When a crawler's track is taken off, its tension spring must stay compressed. This part holds the spring pack together and also limits the recoil.

Positions run forward from the grease cylinder's front face:

- Cylinder: M24 thread, 38 mm deep.
- Rear spring seat: 0 to 25 mm, bore 30.5 mm, to be clamped against the cylinder.
- Spring: from 10 to 330 mm, inside diameter 76.2 mm, 35 kN as fitted.
- Front spring seat: from 315 to 340 mm, bore 30.5 mm.
- Yoke plate: from 340 to 359 mm, hole 31 mm.
- Seat and yoke plate move back together by 25 mm in a shock, and must then stop solidly.
- Room ahead of the yoke plate's fitted place: 40 mm, when the idler has moved back in a shock.
- The cylinder is screwed on before the spring is fitted, and this part must be held against turning.

Damp and greasy surroundings. Make 300 a year.

The rod is in tension while it holds the spring, and it is a stop in a shock. C45, turned and zinc plated, does both jobs.

The middle is 38.1 mm across, from 25 to 290 mm. Its rear shoulder clamps the rear seat on the cylinder. Its front shoulder waits 25 mm behind the front seat's end at 315 mm, and so ends the recoil. Outside the shoulders, 30 mm necks guide both seats and the yoke plate.

The rear M24 thread goes 32 mm into the cylinder and ends in a relief 19.6 mm across, so that the shoulder can pull tight. That relief is the weakest section: 35,000 N / 302 mm² = 116 MPa.

At the front an M24 thread takes a nut and washer, and the rod ends 37 mm past the plate. This thread runs out on a plain shank. The washer is loose during recoil and finds no groove to drop into.

A 10 mm cross hole at 60 mm takes a bar for tightening.

The part in build123d (millimetres):

```python
"""Tie rod."""

import math
from build123d import *

YOKE_T = 19.05
RECOIL = 25
SPRING_L = 320
SEAT_T = 10
SEAT_L = 25
ROD_D, ROD_NECK_D, ROD_THREAD, ROD_THREAD_END, ROD_IN_BASE, ROD_PAST_PLATE = 38.1, 30, 24, 6, 32, 37
TOMMY_D, TOMMY_Z = 10, 60  # a bar through the tie rod holds it while the cylinder is tightened


def half_section(points):
    """The (r, z) outline of a round piece."""
    with BuildSketch(Plane.XZ) as section:
        Polygon(*points, align=None)
    return section.sketch


def tie_rod_ends():
    """Each end as (tip, root of the thread, shoulder), from the cylinder's face. The front shoulder ends the recoil."""
    plate = 2 * SEAT_T + SPRING_L + YOKE_T
    return (-ROD_IN_BASE, 1, SEAT_L), (plate + ROD_PAST_PLATE, plate - 8, plate - YOKE_T - SEAT_L - RECOIL)


def tie_rod_end(tip, root, shoulder):
    """One end as (r, z), from its tip inward. The rear thread ends in a relief; the front one runs out on a plain shank, on which the washer slides when the spring gives."""
    out, r, neck = math.copysign(1, tip), ROD_THREAD / 2, ROD_NECK_D / 2
    foot = [(r, root)] if out > 0 else [(r, root - ROD_THREAD_END), (r - 2.2, root - ROD_THREAD_END), (r - 2.2, root)]
    return [(r - 2, tip), (r, tip - 2 * out), *foot, (neck - 1, root), (neck, root - out), (neck, shoulder), (ROD_D / 2, shoulder)]


rear, front = tie_rod_ends()
with BuildPart() as rod:
    revolve(half_section([(0, rear[0]), *tie_rod_end(*rear), *reversed(tie_rod_end(*front)), (0, front[0])]), Axis.Z)
    with Locations(Plane.YZ * Pos(0, TOMMY_Z)):
        Hole(TOMMY_D / 2)

result = rod.part
```
